A toy throws sparks by pressing a flint on a turning roller. This lever holds the flint and follows it as it wears. x is rearward and y up from the pivot axis; z is from the frame's middle plane.

- Pivot post: 2.2 mm in diameter, between a shoulder at z −2.4 and a wall at z 6.8.
- Roller: 6 mm across, centre at x −8.8, y 7.0.
- Flint: 2.4 mm in diameter and 5 mm long, glued in, its axis along x at y 7.0, z 1.2. About 2 mm of it should be usable.
- Spring: a 0.4 mm wire leg at z −2.8 presses toward the roller with 0.3 N, about 7 mm from the pivot.
- Stop pin: 2.4 mm across, at x 2.8, y 2.4. The lever should swing back at least 20 degrees before it touches.
- Tail wall at x 5.3; open above.
- 60,000 a year.

The lever needs a long bearing, a socket across it and a peg for the spring, all in one small piece, so it is die-cast in zinc. The mould parts through the flint's axis, and one slide forms the socket.

A round head of 4.8 mm holds 3.1 mm of the flint and leaves 1.9 mm standing out. The lever swings in by 15 degrees before the head meets the roller, and the flint sinks as it goes, so it wears aslant. The socket therefore lies 1 mm above the roller's axis, which puts the flint's axis at y 8.0; the roller can take 2.1 mm off the flint's upper edge, 1.9 mm off its axis and 1.1 mm off its lower edge. This departs from the brief's y 7.0, where the same head would let only 1.3 mm wear off the axis, 0.7 mm short of the 2 mm asked for, and no other head could gain more than about 0.1 mm. A new flint first touches the roller near its lower edge, and beds in from there. The socket is 2.55 mm across, with room for adhesive. About 1.7 mm of metal stands behind the flint and takes its thrust.

A web 1.6 mm thick runs down to the pivot. It is slim so that the lever can swing back about 28 degrees before it meets the stop pin. The eye is 4.2 mm across and runs from z −2.2 to 6.6, which keeps the flint square to the roller. Its bore is 2.35 mm at the parting plane and opens both ways with the draft. A peg, 1.4 mm across and 3 mm long, stands out on the far side to catch the spring's leg.

The part in build123d (millimetres):

```python
"""Flint lever. A round head that holds the flint, a web down to the pivot sleeve, and a lug for the spring.

Drawn where it stands in the toy: x runs from the front wall and y from the underside of the frame,
so the pivot axis is at x 81.7, y 2.5."""

from math import cos, radians, sin, tan
from typing import NamedTuple
from build123d import *

def polar(radius, angle, about=(0, 0)):
    return (about[0] + radius * cos(radians(angle)), about[1] + radius * sin(radians(angle)))


class Gear(NamedTuple):
    """Involute teeth at 20 degrees; shift and addendum in modules."""
    module: float
    teeth: int
    shift: float = 0.0
    addendum: float = 1.0

    @property
    def pitch_r(self):
        return self.module * self.teeth / 2

    @property
    def tip_r(self):
        return self.pitch_r + self.module * (self.shift + self.addendum)

    @property
    def root_r(self):
        return self.pitch_r + self.module * (self.shift - DEDENDUM)


def centres(a, b):
    return a.pitch_r + b.pitch_r


DEDENDUM = 1.4  # in modules: the tips stay off the roots through the whole play of the bearings
MAIN = Gear(0.5, 45, 0.25, 0.85)
IDLER = Gear(0.5, 19, -0.25)
AXLE_PINION = Gear(0.5, 9, 0.25)
TAKE_OFF = Gear(0.4, 34, -0.1)
STEP_UP_PINION = Gear(0.4, 16, 0.1)
STEP_UP_WHEEL = Gear(0.4, 32, -0.3)
TRANSFER_PINION = Gear(0.4, 14, 0.3)  # a plain idler
SPARK_IDLER = Gear(0.4, 24, -0.3, 1.05)
STRIKER_PINION = Gear(0.4, 10, 0.3, 0.95)
ARBOR = (26.6, 8.1)
IDLER_DROP, AXLE_DROP, STEP_UP_RISE = 11.2, 13, 31  # slopes of the centre lines, degrees
REAR_IDLER = polar(centres(MAIN, IDLER), -IDLER_DROP, ARBOR)
REAR_AXLE = polar(centres(IDLER, AXLE_PINION), -AXLE_DROP, REAR_IDLER)
STEP_UP = polar(centres(TAKE_OFF, STEP_UP_PINION), STEP_UP_RISE, REAR_AXLE)
TRANSFER = polar(centres(STEP_UP_WHEEL, TRANSFER_PINION), -34, STEP_UP)
LOW_SHAFT = polar(centres(TRANSFER_PINION, SPARK_IDLER), -5.5, TRANSFER)
STRIKER = polar(centres(SPARK_IDLER, STRIKER_PINION), 90, LOW_SHAFT)
PIVOT = (81.7, 2.5)
SHEET = 0.5
WALL_OUT = 7.3
WALL_IN = WALL_OUT - SHEET
END_PLAY = 0.2
INSIDE = WALL_IN - END_PLAY  # where sleeves and shoulders end
DRAFT, CAST_DRAFT = 0.6, 1.0
STRIKER_D = 6
FLINT_D, FLINT_L, FLINT_Z = 2.4, 5, 1.2  # a soft toy flint, in the lighter size 2.4 x 5
FLINT_RISE = 1.0  # above the striker's axis, because the flint sinks as the lever swings in
HEAD, HEAD_R, LEVER_Z = (80.2, 10.2), 2.4, (-2.2, 5.0)
LEVER_EYE_D, LEVER_WEB, LEVER_PLAY = 4.2, 1.6, 0.15
FLINT_SOCKET_D = FLINT_D + 0.15  # with room for the adhesive
LUG, LUG_D, LUG_L = (78.9, 9.3), 1.4, 3.0
PIVOT_D = 2.2
ACROSS = (0, 0, 1)


def half_section(outline, centre=(0, 0)):
    """A sketch of (radius, height) corners, to be revolved about a shaft."""
    return Face(Wire.make_polygon([(centre[0] + r, centre[1], z) for r, z in outline]))


def sleeve(diameter, root, end, draft=DRAFT, blend=0.0, lead_in=0.0, centre=(0, 0)):
    """The half section of a round sleeve that tapers from its root, with a blend at its foot or a lead-in at its end."""
    r, side = diameter / 2, 1 if end > root else -1
    tip_r = r - abs(end - root) * tan(radians(draft))
    foot = [(r + blend, root), (r + 0.3 * blend, root + side * 0.3 * blend), (r, root + side * blend)] if blend else [(r, root)]
    tip = [(tip_r, end - side * lead_in), (tip_r - lead_in / 2, end)] if lead_in else [(tip_r, end)]
    return half_section([(0, root), *foot, *tip, (0, end)], centre)


FLINT_BACK = (STRIKER[0] + STRIKER_D / 2 + FLINT_L, STRIKER[1] + FLINT_RISE, FLINT_Z)

with BuildPart() as lever:
    with BuildSketch(Plane.XY.offset(FLINT_Z), mode=Mode.PRIVATE) as side_view:
        with Locations(HEAD):
            Circle(HEAD_R)
        SlotCenterPoint([(a + b) / 2 for a, b in zip(PIVOT, HEAD)], HEAD, LEVER_WEB)
    for end in LEVER_Z:
        extrude(side_view.sketch, amount=end - FLINT_Z, taper=CAST_DRAFT)
    for end in (INSIDE, LEVER_Z[0]):  # the bore is narrowest at the flint
        revolve(sleeve(LEVER_EYE_D, FLINT_Z, end, CAST_DRAFT, centre=PIVOT), Axis(PIVOT, ACROSS))
        revolve(sleeve(PIVOT_D + LEVER_PLAY, FLINT_Z, end, -CAST_DRAFT, centre=PIVOT), Axis(PIVOT, ACROSS), mode=Mode.SUBTRACT)
    revolve(sleeve(LUG_D, LEVER_Z[0], LEVER_Z[0] - LUG_L, CAST_DRAFT, centre=LUG), Axis(LUG, ACROSS))
    with BuildSketch(Plane(FLINT_BACK, z_dir=(-1, 0, 0))):
        Circle(FLINT_SOCKET_D / 2)
    extrude(amount=FLINT_L, mode=Mode.SUBTRACT)

result = lever.part
```
